The front equipment bay of a vehicle is open below. It needs a floor that also carries two light electrical units and keeps grinding dust out. One per vehicle, 12 a year.

- Datum: the bay's middle, x along the vehicle, y across.
- Cross walls at x = ±346, side walls at y = ±599.
- The floor goes up from below, in soft sealant, against steel rails and bars that form a level frame. The rails are 63.5 mm wide, along the side walls, with M12 threads at x = 0 and ±286, y = ±567. The bars are 25.4 mm wide, along the cross walls, with M6 threads at x = ±330, y = ±130 and ±390.
- Braking resistor, 1.1 kg, centre (−12.5, 420): four M5 screws from above, 110 x 164 mm apart.
- Cable socket with plug, 1.5 kg, centre (77.5, −440): four M5 screws from above, 90 x 134 mm apart.

Under 3 kg of equipment asks for little strength, so this is a flat sheet of 3.04 mm mild steel S235, laser-cut. What matters is that it lies flat on its frame all round.

I make it 680 x 1,166 mm. That leaves 6 mm to the cross walls and 16 mm to the side walls, so it goes up easily from below. It still overlaps the bars by 19 mm and the rails by 48 mm, which is the bed for the sealant. The corners are rounded to R10.

Six 13.5 mm holes take the M12 screws and eight 6.6 mm holes the M6 ones. Between them they press the sealant on all four sides.

The two units are screwed down from above, where nobody can hold a nut below once the floor is up. An M5 thread in 3 mm sheet has under four turns, so eight 6.4 mm holes take clinch nuts, pressed in from underneath.

CAD program (build123d, mm):

```python
"""Front tray. x = 0 is the vehicle's middle, so the bay's middle lies at x = -777.5, y = 0; z = 0 is the underside."""

import math
from typing import NamedTuple
from build123d import *

GA11 = 3.04
PL6 = 6.35
PITCH = {3: 0.5, 4: 0.7, 5: 0.8, 6: 1, 8: 1.25, 10: 1.5, 12: 1.75, 14: 2, 16: 2, 20: 2.5, 24: 3}
CLEAR = {3: 3.4, 4: 4.5, 5: 5.5, 6: 6.6, 8: 9, 10: 11, 12: 13.5, 16: 17.5, 20: 22}
CLINCH = {4: (5.4, 7.9, 2), 5: (6.4, 8.7, 2), 6: (8.7, 11, 4)}  # clinch nuts in sheet, by thread: hole, body and height
RAMP_X = -425
FRONT_WALL = -1130
STEP_WALL = RAMP_X - PL6
WEB_Y = 605  # outer faces of the bay's side walls
SHORT_BAY = STEP_WALL - FRONT_WALL - PL6
RAIL_W, TRAY_HALF = 63.5, WEB_Y - 22
TRAY_BAR_SCREW = 16
TRAY_BAR_YS = (-390, -130, 130, 390)
EQUIPMENT = {"Battery": ([(860, 0)], (640, 1040, 360), 12), "Main fuse": ([(700, -300)], (60, 140, 50), 5),
             "Arm controller": ([(130, -255)], (700, 540, 430), 12), "Inverter": ([(130, 300)], (660, 440, 260), 12),
             "Earth bar": ([(-340, 0)], (20, 140, 20), 5), "Brake resistor": ([(-790, 420)], (80, 200, 50), 5),
             "Arm socket": ([(-700, -440)], (60, 170, 60), 5),
             "Wheel driver": ([(x, y) for x in (-980, -795) for y in (-715, 715)], (110, 170, 200), 5),
             "Vehicle controller": ([(-590, -730)], (150, 220, 80), 5), "Safety relay": ([(-700, -920)], (70, 120, 110), 5),
             "Speed monitor": ([(-560, -920)], (70, 120, 110), 5),
             "Branch fuses": ([(-880, -915)], (60, 140, 50), 5), "Jack driver": ([(-590, 715)], (110, 170, 160), 5),
             "Isolator": ([(560, -715)], (100, 130, 110), 5), "Contactor": ([(x, -715) for x in (405, 260)], (80, 100, 90), 5),
             "Fuse box": ([(50, -725)], (120, 220, 80), 5), "Converter": ([(-140, -725)], (130, 220, 90), 5)}
CENTRE = [(0, 0)]
ON_BASE = (Align.CENTER, Align.CENTER, Align.MIN)
CUT = Mode.SUBTRACT


def corners(width, height, centre=(0, 0)):
    return [(centre[0] + a * width / 2, centre[1] + b * height / 2) for a, b in ((-1, -1), (1, -1), (1, 1), (-1, 1))]


def oblong(u0, u1, v0, v1, radius=0):
    return [(u0, v0, radius), (u1, v0, radius), (u1, v1, radius), (u0, v1, radius)]


def on(way, level, points=CENTRE, frame=Location()):
    """Places that look along way ("+X" to "-Z") at that level; a point gives the other two coordinates, in the order x, y, z."""
    k = "XYZ".index(way[1])
    out = [int(way[0] + "1") * (i == k) for i in range(3)]
    return [frame * Location(Plane((*p[:k], level, *p[k:]), (0, 1, 0) if k == 0 else (1, 0, 0), out)) for p in points]


def outline(points):
    """A face in the XY plane through corners (u, v), or (u, v, radius) where they are rounded."""
    edges, turns = [], []
    for before, (u, v, *radius), after in zip([points[-1], *points[:-1]], points, [*points[1:], points[0]]):
        here = Vector(u, v)
        a, b = (Vector(*before[:2]) - here).normalized(), (Vector(*after[:2]) - here).normalized()
        if radius and radius[0]:
            half = math.acos(a.dot(b)) / 2
            back = radius[0] / math.tan(half)
            turns.append((here + a * back, here + (a + b).normalized() * (radius[0] / math.sin(half) - radius[0]), here + b * back))
        else:
            turns.append((here,))
    for turn, following in zip(turns, [*turns[1:], turns[0]]):
        if len(turn) == 3:
            edges.append(Edge.make_three_point_arc(*turn))
        if (following[0] - turn[-1]).length > 1e-6:
            edges.append(Edge.make_line(turn[-1], following[0]))
    return Face(Wire(edges))


def teardrop(a, ra, b, rb):
    """The face that a band round two circles encloses."""
    a, b = Vector(*a), Vector(*b)
    way = (b - a).normalized()
    left, right = (way.rotate(Axis.Z, side * math.degrees(math.acos((ra - rb) / (b - a).length))) for side in (1, -1))
    return Face(Wire([Edge.make_three_point_arc(a + left * ra, a - way * ra, a + right * ra), Edge.make_line(a + right * ra, b + right * rb),
                      Edge.make_three_point_arc(b + right * rb, b + way * rb, b + left * rb), Edge.make_line(b + left * rb, a + left * ra)]))


def across(axis, level):
    """The sketch plane across an axis, with the other two coordinates as u and v."""
    return {"X": Plane.YZ.offset(level), "Y": Plane.XZ.offset(-level), "Z": Plane.XY.offset(level)}[axis]


def slab(axis, start, end, shape, mode=Mode.ADD):
    """Extrudes a face, or the outline through some corners, along an axis."""
    face = shape if isinstance(shape, Face) else outline(shape)
    extrude(across(axis, start) * face, end - start, dir=[float(axis == k) for k in "XYZ"], mode=mode)


def rod(axis, start, end, d, points=CENTRE, mode=Mode.ADD):
    with Locations(*on("+" + axis, min(start, end), points)):
        Cylinder(d / 2, abs(end - start), align=ON_BASE, mode=mode)


class Cut(NamedTuple):
    """A machined feature at some places, whose z points out of the metal."""
    kind: str
    places: list
    d: float
    depth: float
    lead: float = 0
    fine: float = 0  # the pitch of a fine thread


def holes(places, d, depth, sunk=0):
    """Drilled holes; sunk is the diameter of a countersink."""
    return Cut("hole", places, d, depth, sunk)


def taps_through(places, d, depth):
    return Cut("tap through", places, d, depth)


def clinch_holes(places, d, thick):
    """For clinch nuts of that thread."""
    return holes(places, CLINCH[d][0], thick)


def cutter(cut):
    """What a cut takes away at one place."""
    r, depth = cut.d / 2, cut.depth
    if cut.kind == "slot":
        return Solid.extrude(teardrop((0, -cut.lead / 2), r, (0, cut.lead / 2), r), (0, 0, -depth))
    if cut.kind in ("face", "seat", "spot"):
        side = [(r, 0), (r, depth - cut.lead), (r + cut.lead, depth)] if cut.lead else [(r, 0), (r, depth)]
    elif cut.kind == "tap":
        core = r - PITCH[cut.d] / 2
        side = [(core, -depth - 3 * PITCH[cut.d]), (core, -depth), (r, -depth), (r, 0)]
    elif cut.kind == "ream":
        side = [(r - 0.04, -depth - 0.3 * cut.d - 2), (r - 0.04, -depth), (r, -depth), (r, 0)]
    elif cut.lead:
        side = [(r, -depth), (r, r - cut.lead / 2), (cut.lead / 2, 0)]
    else:
        side = [(r, -depth), (r, 0)]
    return Solid.revolve(Plane.XZ * outline([(0, side[0][1]), *side, (0, side[-1][1])]), 360, Axis.Z)


def machine(cuts):
    for cut in cuts:
        tool = cutter(cut)
        add([tool.moved(place) for place in cut.places], mode=CUT)


def make_plate(shape, thick, rounds=(), windows=(), cuts=()):
    """A flat piece from z = 0: its outline, less round holes (diameter, points), windows and what is drilled."""
    with BuildPart() as part:
        slab("Z", 0, thick, shape)
        for d, points in rounds:
            rod("Z", 0, thick, d, points, CUT)
        for window in windows:
            slab("Z", 0, thick, window, CUT)
        machine(cuts)
    return part.part


RAIL_MIDDLE = WEB_Y - PL6 - RAIL_W / 2


def tray_stations(length):
    count = round(length / 330) + 1
    return [60 + k * (length - 120) / (count - 1) for k in range(count)]


def unit_points(size, centre=(0, 0)):
    return corners(size[0] + 30, size[1] - 36, centre)


FRONT_BAY = (FRONT_WALL + PL6, SHORT_BAY)


def tray_points(bay):
    return [(bay[0] + x, side * RAIL_MIDDLE) for x in tray_stations(bay[1]) for side in (1, -1)]


def tray_end_points(bay):
    return [(bay[0] + x, y) for x in (TRAY_BAR_SCREW, bay[1] - TRAY_BAR_SCREW) for y in TRAY_BAR_YS]


def units_in(bay, side=0):
    """Name, middle, size and thread of the units on a bay's tray (side 0), or beyond its near (-1) or far (1) side wall."""
    return [(name, c, size, screw) for name, (centres, size, screw) in EQUIPMENT.items() for c in centres
            if 0 < c[0] - bay[0] < bay[1] and int(c[1] / WEB_Y) == side]


def unit_screws(bay, d, side=0):
    return [p for name, c, size, screw in units_in(bay, side) for p in unit_points(size, c) if screw == d and name != "Main fuse"]


def tray_jig(bay):
    """This tray has holes for clinch nuts. The last line is for a thicker tray, in which M5 is tapped."""
    if bay is FRONT_BAY:
        return [clinch_holes(on("+Z", GA11, unit_screws(bay, 5)), 5, GA11)]
    return [taps_through(on("+Z", PL6, unit_screws(bay, 5)), 5, PL6)]


bay = FRONT_BAY
thick = GA11

result = make_plate(oblong(bay[0] + 6, bay[0] + bay[1] - 6, -TRAY_HALF, TRAY_HALF, 10), thick,
                  [(CLEAR[12], tray_points(bay) + unit_screws(bay, 12)), (CLEAR[6], tray_end_points(bay))], cuts=tray_jig(bay))
```
